In a two-jaw electric gripper this part joins a plastic finger to the slider that moves it; 1,000 are needed a year. Take x outward from the gripping face, y from the gripper's centre line and z up from the finger's top: the slider's underside lies at z 4.7 over y 0.2 to 22.8, with M4 threads at (9, 7.1) and (9, 15.9) and 2.5 mm dowels standing out 2.5 at (2.5, 11.5) and (15.5, 11.5), while the opposite slider passes at the same height beyond y -0.2. Both move in an opening of the fixed shell, whose edge stands from z 2.7 to 5.1 at y ±23.3 and, with the jaws fully open, at x 19. The finger, 40 wide and 24 thick down to z -15.3 and tapering from there to 27 by 8 at z -71.3, is changed by the user from outside with two M4 screws along x at y ±10, z -26.3; it grips with 50 N and may be struck outward with 200 N, both at z -61.3.

The finger's lever decides this part. A strike bends it with 200 N x 61.3 mm = 12.3 N·m, yet whatever goes inside the finger must be thin. A steel plate 34 wide and 4.5 thick sees 12,300 / (34 x 4.5² / 6) = 107 MPa at its root. At 50 N it lets the tip move about 0.07 mm; aluminium would give three times that.

So it is an L, milled from pre-hardened 42CrMo4 and blackened. The plate runs 34.3 down into the finger and holds the M4 threads in steel, which suits frequent finger changes.

The foot is 4.7 thick and lies under its own slider, located by the two dowels. Where it reaches under the opposite slider, its top is cut 0.7 lower to pass. The foot's screw heads are sunk 2.3, because the finger's top lies against the same face.

CAD program (OpenSCAD, mm):

```openscad
// Jaw. An L: the foot is dowelled under its slider and stepped to pass the other; the plate runs down in the finger. z = 0 is the foot's underside.

$fn = 96;
eps = 0.01;

FINGER_L = 71.3;
PLATE_W = 34;
PLATE_END = 37;
FINGER_SCREW_Y = 10;
FINGER_SCREW_Z = 45;
PLATE_T = 4.5;
FOOT_L = 18;
FOOT_Y = 21;
FOOT_T = 4.7;
FOOT_STEP = 0.7;
FOOT_STEP_Y = 0.5;
FOOT_PLAN = [
    [0, -PLATE_W / 2, 0],
    [PLATE_T, -PLATE_W / 2, 0],
    [PLATE_T, -8, 8.5],
    [FOOT_L, 3, 2],
    [FOOT_L, FOOT_Y, 2],
    [0, FOOT_Y, 0]
];
FOOT_CBORE_D = 8;
FOOT_CBORE_H = 2.3;
FOOT_DOWEL_DEPTH = 2.5;
RAIL_Y = 11.5;
CARRIAGE_X = 9;
DOWEL_D = 2.5;
FOOT_SCREWS = [for (y = [-4.4, 4.4]) [CARRIAGE_X, RAIL_Y + y]];
FOOT_DOWELS = [for (x = [-6.5, 6.5]) [CARRIAGE_X + x, RAIL_Y]];
SLIP = 0.02;
CLEAR_4 = 4.5;

function xy(p) = [p[0], p[1]];
function unit(v) = v / norm(v);

// The arc that rounds corner b, reached along d and left along e.
function arc(b, d, e, r) =
    let (
        turn = atan2(cross(d, e), d * e),
        side = sign(turn),
        centre = b - d * r * tan(abs(turn) / 2) + side * r * [-d[1], d[0]],
        start = atan2(d[1], d[0]) - 90 * side,
        n = ceil($fn * abs(turn) / 360)
    )
    [for (i = [0 : n])
        let (a = start + turn * i / n)
        centre + r * [cos(a), sin(a)]];

// A face from corners [x, y, radius].
module plan(corners) {
    n = len(corners);
    polygon([
        for (i = [0 : n - 1])
            let (
                a = xy(corners[(i + n - 1) % n]),
                b = xy(corners[i]),
                c = xy(corners[(i + 1) % n]),
                r = corners[i][2]
            )
            each (r > 0 ? arc(b, unit(b - a), unit(c - b), r) : [b])
    ]);
}

// Places on a face that looks up, or on one that looks down.
module faces_at(points, z, below = false) {
    for (p = points)
        translate([p[0], p[1], z])
            rotate([below ? 180 : 0, 0, 0])
                children();
}

module bore(d, depth, lead_in = 0) {
    translate([0, 0, -depth])
        cylinder(d = d, h = depth + eps);
    if (lead_in > 0)
        translate([0, 0, -lead_in])
            cylinder(r1 = d / 2, r2 = d / 2 + lead_in + eps, h = lead_in + eps);
}

module reamed(d, depth) {
    bore(d, depth, 0.2);
    bore(round((d - 0.2) * 10) / 10, depth + 0.6);
}

difference() {
    union() {
        linear_extrude(FOOT_T)
            plan(FOOT_PLAN);
        translate([0, -PLATE_W / 2, PLATE_END - FINGER_L])
            cube([PLATE_T, PLATE_W, FINGER_L - PLATE_END + 1]);
    }

    translate([-eps, FOOT_STEP_Y - PLATE_W, FOOT_T - FOOT_STEP])
        cube([FOOT_L + 2 * eps, PLATE_W, FOOT_STEP + eps]);

    faces_at(FOOT_SCREWS, 0, below = true) {
        bore(CLEAR_4, FOOT_T + eps);
        bore(FOOT_CBORE_D, FOOT_CBORE_H);
    }

    faces_at(FOOT_DOWELS, FOOT_T)
        reamed(DOWEL_D + SLIP, FOOT_DOWEL_DEPTH + 0.3);

    for (y = [-FINGER_SCREW_Y, FINGER_SCREW_Y])
        translate([PLATE_T, y, FINGER_SCREW_Z - FINGER_L])
            rotate([0, 90, 0])
                bore(4, PLATE_T + eps);
}
```
